When a truck's front cover is slid off forward, past its tiller, the slot that lets it pass stays open in use. A fixed closing piece is needed behind and under that slot, 150 a year. From the fork heel and the ground: the deck is 826 mm high, ends at x = 178 and has M6 threads at x = 164, y = ±120. The cover's rear edge stands at x = 179. Its outline there is 290 mm from the centreline at 835 mm high, 224 at 856, 168 at 869 and 96 at 876. The underside of its roof is at 871.5 mm and falls 1.5° forward. The slot is 114 mm wide and ends round a turning neck of 110 mm diameter at x = 350. Warm air from the electrics should escape here, and nothing may hinder the cover's travel.

Two openings have to be closed: the crown's rear and the slot in its roof. One piece of 2 mm S235, laser-cut and bent, does both and stays on the deck when the cover leaves.

A foot 300 mm wide takes the two M6 screws. The upright face follows the cover's outline and stands 1 mm behind its edge. At the top a tongue runs forward, 1 mm under the roof and at the same 1.5°, so the cover slides over it. The tongue is 138 mm wide and so laps 12 mm under each edge of the 114 mm slot. Its front is cut to a 114 mm circle, which clears the turning neck by 2 mm.

Nineteen upright slots of 20 x 5 mm in the face let warm air out near the highest point, with about 18 cm² of opening.

The part in CadQuery (millimetres):

```python
"""Crown back. Stays on the deck. It closes the crown behind, and its tongue lies under the cover's slot.."""

import math
import cadquery as cq

SIDES = (-1, 1)  # right, left
SEAM_X = 178
DECK_TOP = 826
COVER_T = 4.5
COVER_FALL = 1.5
SHOULDER_Y, SHOULDER_Z = 290, 835
CROWN = [(822, 324, 236, 486), (840, 272, 196, 460), (856, 224, 162, 445), (869, 168, 124, 433), (876, 96, 76, 418)]
NECK_SLOT, CROWN_BACK_T, CROWN_SCREWS = 114, 2, [(164, s * 120) for s in SIDES]  # by this slot the cover draws off past the tiller
CROWN_VENTS, CROWN_VENT_SIZE = [(16 * k, 848) for k in range(-9, 10)], (20, 5)
TILLER_X = 350

t, top, foot, tongue, reach = CROWN_BACK_T, CROWN[-1][0], CROWN_SCREWS[1][1] + 30, NECK_SLOT / 2 + 12, TILLER_X - 15
under = top - COVER_T - 1 - t
low, high = DECK_TOP + 2 * t + 1, under - t - 1
fall = math.radians(COVER_FALL)

# Upright plate: the left half, with an arc at each crown corner, then mirrored
left = (
    cq.Workplane("YZ", origin=(SEAM_X - t, 0, 0))
    .moveTo(0, low)
    .lineTo(foot + 3, low)
    .lineTo(foot + 3, DECK_TOP)
    .lineTo(SHOULDER_Y, DECK_TOP)
    .lineTo(SHOULDER_Y, SHOULDER_Z)
)
crown = [cq.Vector(y, z) for y, z in [(SHOULDER_Y, SHOULDER_Z), *((half, z) for z, half, _, _ in CROWN[2:]), (tongue + 3, top)]]
for before, corner, after in zip(crown, crown[1:], crown[2:]):
    back, on = (before - corner).normalized(), (after - corner).normalized()
    setback = 300 / math.tan(back.getAngle(on) / 2)
    start, end = corner + back * setback, corner + on * setback
    left = left.lineTo(start.x, start.y).tangentArcPoint((end.x, end.y), relative=False)
plate = (
    left.lineTo(tongue + 3, top)
    .lineTo(tongue + 3, high)
    .lineTo(0, high)
    .close()
    .extrude(t)
    .mirror("XZ", union=True)
)

# Foot flange, bent forward onto the deck
flange = (
    cq.Workplane("XZ")
    .moveTo(CROWN_SCREWS[0][0] - 9, DECK_TOP)
    .lineTo(SEAM_X - 2 * t, DECK_TOP)
    .tangentArcPoint((SEAM_X, DECK_TOP + 2 * t), relative=False)
    .lineTo(SEAM_X, low)
    .lineTo(SEAM_X - t, low)
    .lineTo(SEAM_X - t, DECK_TOP + 2 * t)
    .tangentArcPoint((SEAM_X - 2 * t, DECK_TOP + t), relative=False)
    .lineTo(CROWN_SCREWS[0][0] - 9, DECK_TOP + t)
    .close()
    .extrude(foot, both=True)
)

# Tongue, falling with the cover
tip = under - (reach - SEAM_X) * math.tan(fall)
bend = under + t * math.cos(fall) / (1 - math.sin(fall))
tongue_sheet = (
    cq.Workplane("XZ")
    .polyline([
        (SEAM_X, high),
        (SEAM_X, under),
        (reach, tip),
        (reach + t * math.sin(fall), tip + t * math.cos(fall)),
        (SEAM_X - t, bend),
        (SEAM_X - t, high),
    ])
    .close()
    .extrude(tongue, both=True)
    .edges(cq.selectors.NearestToPointSelector((SEAM_X, 0, under)))
    .fillet(t)
    .edges(cq.selectors.NearestToPointSelector((SEAM_X - t, 0, bend)))
    .fillet(2 * t)
)

neck = (
    cq.Workplane("XY")
    .cylinder(10 * t, NECK_SLOT / 2)
    .rotate((0, 0, 0), (0, 1, 0), COVER_FALL)
    .translate((TILLER_X, 0, under - (TILLER_X - SEAM_X) * math.tan(fall)))
)
screws = cq.Workplane("XY", origin=(0, 0, DECK_TOP)).pushPoints(CROWN_SCREWS).circle(6.6 / 2).extrude(t)
vents = (
    cq.Workplane("YZ", origin=(SEAM_X, 0, 0))
    .pushPoints(CROWN_VENTS)
    .slot2D(*CROWN_VENT_SIZE, angle=90)
    .extrude(-t)
)

result = plate.union(flange).union(tongue_sheet).cut(neck).cut(screws).cut(vents)
```
